Needed: a buffer that stops the rod of a shock absorber softly at full extension. It lives in oil, up to 100 °C.

It sits in a bore 32 mm across and 5 mm deep. At the bottom, for the first 2 mm, the bore widens to 33.7 mm, and this must hold the buffer in without any other part. The bottom is our datum. A 16 mm rod passes through. A flat steel washer on the rod, 30 mm across, has to land at 9 mm above the datum, since this sets the shock's length.

The rod has a 3 mm oil port in its side, 3.5 mm below that washer's face. Oil from it must still find its way out with the washer landed. At rest the washer may press with 1.1 kN; rebounds hit harder. Quantity 20,000 a year.

Nitrile rubber stands hot damper oil, and it moulds in one piece with the bead that holds it. The bead is 33.5 mm across and 2 mm high; it squeezes through the 32 mm bore and opens into the groove. Above it the body is 31.8 mm across. The whole is 9 mm tall, so 4 mm stand free to be compressed.

The hole is about 20 mm, which leaves 2 mm round the rod for oil and for the rubber to bulge into. With the washer landed, the rod's port opens inside this hole and would be shut in. Two crossed channels, 4 mm wide and 2.5 mm deep, let the oil out through the landing face.

That leaves about 314 mm² of rubber under the washer: 1,100 / 314 = 3.5 MPa at rest. That is a lot for rubber. Below the channels the full ring, about 480 mm², carries 1,100 / 480 = 2.3 MPa. At 70 Shore A, and held in by the bore, the rubber acts with a modulus of roughly 10 MPa: 2.5 × 3.5 / 10 + 6.5 × 2.3 / 10 = 2.4 mm, somewhat less as it stiffens. So the washer first touches at 9 mm, but at 1.1 kN it comes to rest about 2 mm lower, and the shock is longer by as much, since the rod comes out farther. In the bore the rubber can bulge only toward the rod. Squeezed by 2.3 / 10 = 23%, the ring needs 480 / 0.77 = 623 mm², and between bore and rod there are 804 − 201 = 603 mm². So at 70 Shore A it closes on the rod and shuts the port. The rubber must be harder: 80 Shore A, with a modulus of roughly 17 MPa, gives 2.4 × 10 / 17 = 1.4 mm. The ring is then squeezed by 2.3 / 17 = 13.5% and needs 480 / 0.865 = 555 mm², which leaves about 0.9 mm round the rod. How much it gives is to be measured on a trial piece before the mould is cut, and with it whether the rubber that bulges toward the rod leaves the port open. If the length has to hold under load, the 9 mm must grow by what is measured.

CAD program (CadQuery, mm):

```python
"""Top-out rubber."""

import cadquery as cq

LOOSE = 0.2
RUBBER_D, RUBBER_HOLE, RUBBER_L, BEAD_D, BEAD_L, VENT_W, VENT_DEEP = 32, 20, 9, 33.5, 2, 4, 2.5

bead_r = BEAD_D / 2
rubber_r = (RUBBER_D - LOOSE) / 2

rubber = (
    cq.Workplane("XZ")
    .polyline([
        (RUBBER_HOLE / 2, 0),
        (bead_r - 0.6, 0),
        (bead_r, 0.6),
        (bead_r, BEAD_L),
        (rubber_r, BEAD_L),
        (rubber_r, RUBBER_L - 1),
        (rubber_r - 1, RUBBER_L),
        (RUBBER_HOLE / 2 - 0.2, RUBBER_L),
    ])
    .close()
    .revolve(360, (0, 0, 0), (0, 1, 0))
)

vent = cq.Workplane("XY", origin=(0, 0, RUBBER_L)).box(BEAD_D, VENT_W, 2 * VENT_DEEP)
rubber = rubber.cut(vent).cut(vent.rotate((0, 0, 0), (0, 0, 1), 90))

result = rubber
```
